This cap closes the shaft end of a vacuum capacitor and serves as one of its two terminals. Distances run inward along the axis from the cap's outer end face.

- Spring clips formed for 31.3 mm grip the outside.
- At 17.5 mm it seals to a flat alumina ring, 33.3 mm outside and 29.3 mm inside, at 795 °C.
- At 1.9 mm a bellows cuff ends, 25.05 mm outside, sealed.
- On the axis a guide's 11.95 mm spigot passes through. Its 15.5 mm flange seats inside, and a neck's 16.5 mm foot seats outside.
- At 8.75 mm a radial exhaust tube enters, 4.8 mm outside, sealed.
- 50 N acts across the shaft, 41.9 mm outside the end face.
- 18 A RMS flows from bellows to clip at up to 30 MHz.
- Vacuum surrounds the bellows; outside is dry air, -55 to 125 °C.
- We need 3,000 a year.

The cap has to conduct, hold vacuum and survive being sealed to ceramic. I draw it from 1.5 mm oxygen-free copper sheet, braze its sealed joints and silver the outside for the clips.

Copper shrinks more than alumina: 31.3 mm × 775 K × 10 × 10⁻⁶/K = 0.24 mm. The mouth is therefore bored to a lip 0.5 mm thick and 2.5 mm long, which yields as the seal cools.

The side load puts 50 N × 41.9 mm = 2.1 N m into the floor, which is soft after brazing. At 1 mm thick, its flat part would see 2.25 times the bending stress.

A 6.2 mm outer corner radius suits drawing and leaves 18.9 mm of flat floor for flange and foot. The bellows cuff is wider than that flat, so a 25.1 mm socket cuts a level ledge into the curve, with 0.9 mm of wall left behind it, which a load test must prove. The 4.85 mm exhaust hole lies wholly in the straight wall.

The part in FreeCAD (millimetres):

```python
"""Shaft cap."""

import FreeCAD as App
import Part
from FreeCAD import Vector

BRAZE_PLAY = 0.05  # on the diameter of brazed and soldered seats
CERAMIC_L = 35
CAP_D, CAP_R, FIXED_CAP_H, SHAFT_CAP_H = 31.3, 6.2, 11.8, 17.5
SHAFT_CAP_T = 1.5
LIP_T, LIP_L, LIP_TAPER = 0.5, 2.5, 1.2  # each cap ends in a thin lip, which yields as the seal cools
LIP_BORE = CAP_D - 2 * LIP_T
FOIL_T = 0.1
CERAMIC_Z = FIXED_CAP_H + FOIL_T
SHAFT_CAP_Z = CERAMIC_Z + CERAMIC_L + FOIL_T
NECK_Z = SHAFT_CAP_Z + SHAFT_CAP_H
BELLOWS_D = 25
BELLOWS_COPPER = 0.025  # plated on each face, the cuffs too
SOCKET_D = BELLOWS_D + 2 * BELLOWS_COPPER + BRAZE_PLAY
SOCKET_DROP = 0.4
SOCKET_Z = NECK_Z - SHAFT_CAP_T - SOCKET_DROP
GUIDE_SPIGOT_D = 12
TIP_Z = SHAFT_CAP_Z + SHAFT_CAP_H / 2
TUBE_D = 4.8


def rounded_cylinder(d, height, corner):
    """A cylinder standing on z = 0, its bottom edge rounded."""
    body = Part.makeCylinder(d / 2, height)
    return body.makeFillet(corner, [e for e in body.Edges if e.BoundBox.ZMax < 0.001])


def drawn_shell(d, height, corner, wall):
    """A deep-drawn cup before piercing, floor on z = 0, mouth up."""
    outside = rounded_cylinder(d, height, corner)
    inside = rounded_cylinder(d - 2 * wall, height, corner - wall)
    return outside.cut(inside.translated(Vector(0, 0, wall)))


def lip_relief(rim):
    """What is bored out of a cap's mouth, at the height rim, to leave its sealing lip."""
    bore = Part.makeCylinder(LIP_BORE / 2, LIP_L, Vector(0, 0, rim - LIP_L))
    taper = Part.makeCone(LIP_BORE / 2 - LIP_TAPER, LIP_BORE / 2, LIP_TAPER,
                          Vector(0, 0, rim - LIP_L - LIP_TAPER))
    return bore.fuse(taper)


cap = drawn_shell(CAP_D, SHAFT_CAP_H, CAP_R, SHAFT_CAP_T)
cap = cap.cut(lip_relief(SHAFT_CAP_H))
cap = cap.cut(Part.makeCylinder(SOCKET_D / 2, SHAFT_CAP_H, Vector(0, 0, NECK_Z - SOCKET_Z)))
cap = cap.cut(Part.makeCylinder(GUIDE_SPIGOT_D / 2, SHAFT_CAP_H))
cap = cap.cut(Part.makeCylinder((TUBE_D + BRAZE_PLAY) / 2, CAP_D,
                                Vector(0, 0, NECK_Z - TIP_Z), Vector(1, 0, 0)))

result = cap.removeSplitter()
Part.show(result)
```
